Each finger of a robot's gripper hangs on two pairs of parallel bars, one bar above and one below. This part is the bar nearer the gripper's middle.
- It joins two 5.97 mm stainless steel pins, one in the gripper's body and one in the finger. They must be 95 mm apart, exactly as on the neighbouring bar, or the jaws won't stay parallel.
- Along the pins it has the room from 17.5 to 25.5 mm off the mid-plane.
- The neighbouring bar's centre line comes as near as 35 mm; that bar is 16 mm wide, but near its pin in the gripper's body a short arm reaches 24 mm from that line toward this bar.
- Gripping pulls each bar with up to 410 N.
- If the arm pushes a fingertip sideways, each bar also takes about 47 N across its flat side.
- It swings through some 60° in mud and rain, without grease.
- Required: 160 a year.

The spacing of the holes matters most, so the outline is laser-cut and both pin holes are then reamed, in a jig, to 6.03 mm at 95 mm. Hard anodising closes them to 6 mm.

The pull is small: across the eye, 410 / (10 × 8) = 5 MPa. The sideways push asks more. A bar held square at both ends sees 47 × 47.5 = 2.2 N m, and at the eye, where 10 mm of width remain, that is 21 MPa.

So I choose for stiffness and wear. The bar fills the 8 mm that the pins leave. At half that thickness it would bend eight times as far, and the fingers would wag. The full thickness also spreads the pin's pressure to 410 / (6 × 8) = 8.5 MPa. Bare 7075 would still gall on steel pins without grease, so the link is hard-anodised after reaming, with a layer of 0.025 mm. Half of it grows into the hole from each side, which takes 0.025 mm off the diameter.

The ends are round, 16 mm across, with straight sides between, so the link fits either way up and on either finger. Beside the neighbour's short arm, 35 − 24 − 8 = 3 mm stay free, so the link can't grow much wider.

The model, in build123d:

```python
"""Inner link. The origin is on one pin's axis; z = 0 is the face 17.5 mm off the gripper's mid-plane, and z points away from it."""

import math
from build123d import *

LINK_L = 95
LINK_T = 8
LINK_R = 8
PIVOT_D = 6
LOW = (Align.CENTER, Align.CENTER, Align.MIN)
CUT = Mode.SUBTRACT


def polar(r, degrees, x=0, y=0):
    return x + r * math.cos(math.radians(degrees)), y + r * math.sin(math.radians(degrees))


def level(points, z):
    return [(x, y, z) for x, y in points]


def normals(circles):
    """For a band laid counter-clockwise round circles (x, y, r): the outward direction of each straight, in degrees."""
    return [math.degrees(math.atan2(b[1] - a[1], b[0] - a[0]) - math.acos((a[2] - b[2]) / math.dist(a[:2], b[:2]))) for a, b in zip(circles, [*circles[1:], circles[0]])]


def wrap(*circles):
    """The sketch inside such a band; a negative radius makes a hollow."""
    ways = normals(circles)
    with BuildSketch() as s:
        with BuildLine():
            for k, (x, y, r) in enumerate(circles):
                before, after, (nx, ny, nr) = ways[k - 1], ways[k], circles[(k + 1) % len(circles)]
                turn = (after - before) % 360 if r > 0 else -((before - after) % 360)
                if r:
                    ThreePointArc(*[polar(r, before + turn * f, x, y) for f in (0, 0.5, 1)])
                Line(polar(r, after, x, y), polar(nr, after, nx, ny))
        make_face()
    return s.sketch


def prism(sketch, z0, z1, mode=Mode.ADD, on=Plane.XY):
    extrude(on.offset(z0) * sketch, amount=z1 - z0, dir=on.z_dir, mode=mode)


def boss(d, z0, z1, at=((0, 0),), mode=Mode.ADD):
    with Locations(*level(at, z0)):
        Cylinder(d / 2, z1 - z0, align=LOW, mode=mode)


def bore(d, z0, z1, at=((0, 0),)):
    boss(d, z0, z1, at, CUT)


def plate(sketch, t, *holes):
    """A flat piece with round holes, each kind given as (diameter, places)."""
    with BuildPart() as p:
        prism(sketch, 0, t)
        for d, at in holes:
            bore(d, 0, t, at)
    return p.part


result = plate(wrap((0, 0, LINK_R), (LINK_L, 0, LINK_R)), LINK_T, (PIVOT_D, [(0, 0), (LINK_L, 0)]))
```
